Oily fingers pick up a 0.2 kg measuring unit by this part, which also covers the turning screw and coupling inside; 3,000 are needed a year. It slides over a frame 19.8 mm wide that reaches from 2 to 25.2 mm above the work and is 108 ± 0.02 mm long, and it is to be gripped between two end plates screwed to the frame's ends. The end plates are the unit's feet and measure 23 × 26.7 mm with 3.3 mm upper corners; the part must stay within their outline and clear of a 20 mm shaft, which rises 0.45 mm between the feet.

The section is the same from end to end, so I extrude it in 6063, saw it, mill the ends to length and anodise it. A closed tube has no seam to open in the hand.

Inside it measures 20.1 × 23.5 mm, 0.15 mm clear of the frame all round. The side walls are 1.3 mm thick, top and bottom 1.05 mm. That puts the underside 0.8 mm above the work and 0.35 mm above a 20 mm shaft. At the sides the case stays 0.15 mm inside the end plates.

Its length decides the grip. At 108.04 mm it stands 0.02 mm proud of the frame at each end, so the end plates meet the case first and clamp it. I hold the length to ±0.02 mm; if case and frame are both off by that much the wrong way, nothing is left, so both need measuring.

Four grooves along each side, 0.3 mm deep, give oily fingers some hold and leave 1 mm of wall.

CAD program (build123d, mm):

```python
"""Drive case."""

from build123d import *

CUT = Mode.SUBTRACT


def grown(span, by):
    return span[0] - by, span[1] + by


def mid(span):
    return (span[0] + span[1]) / 2


DRIVE_L = 115
END_T = 3.5
CASE_X = (END_T, DRIVE_L - END_T)
CASE_GRIP = 0.02  # the case stands so much over each end of the frame, so that the end screws clamp it
CASE_ENDS = grown(CASE_X, CASE_GRIP)
CASE_W, CASE_Z, CASE_R = 22.7, (0.8, 26.4), 3
GROOVES, GROOVE_PITCH, GROOVE_R, GROOVE_DEEP = 4, 3.2, 0.8, 0.3
FRAME_W, FRAME_Z, CASE_PLAY = 19.8, (2, 25.2), 0.15


def corners(sketch, end):
    return sketch.vertices().group_by(Axis.Y)[end]


def drive_section(wide, z, top_r, low_r):
    with BuildSketch() as section:
        with Locations((0, mid(z))):
            Rectangle(wide, z[1] - z[0])
        fillet(corners(section, -1), top_r)
        fillet(corners(section, 0), low_r)
    return section.sketch


with BuildPart() as case:
    with BuildSketch(Plane.YZ.offset(CASE_ENDS[0])):
        add(drive_section(CASE_W, CASE_Z, CASE_R, 1))
        add(drive_section(FRAME_W + 2 * CASE_PLAY, grown(FRAME_Z, CASE_PLAY), CASE_R - 1.2, 0.4), mode=CUT)
        with Locations((0, mid(CASE_Z))):
            with GridLocations(CASE_W + 2 * (GROOVE_R - GROOVE_DEEP), GROOVE_PITCH, 2, GROOVES):
                Circle(GROOVE_R, mode=CUT)
    extrude(amount=CASE_ENDS[1] - CASE_ENDS[0])

result = case.part
```
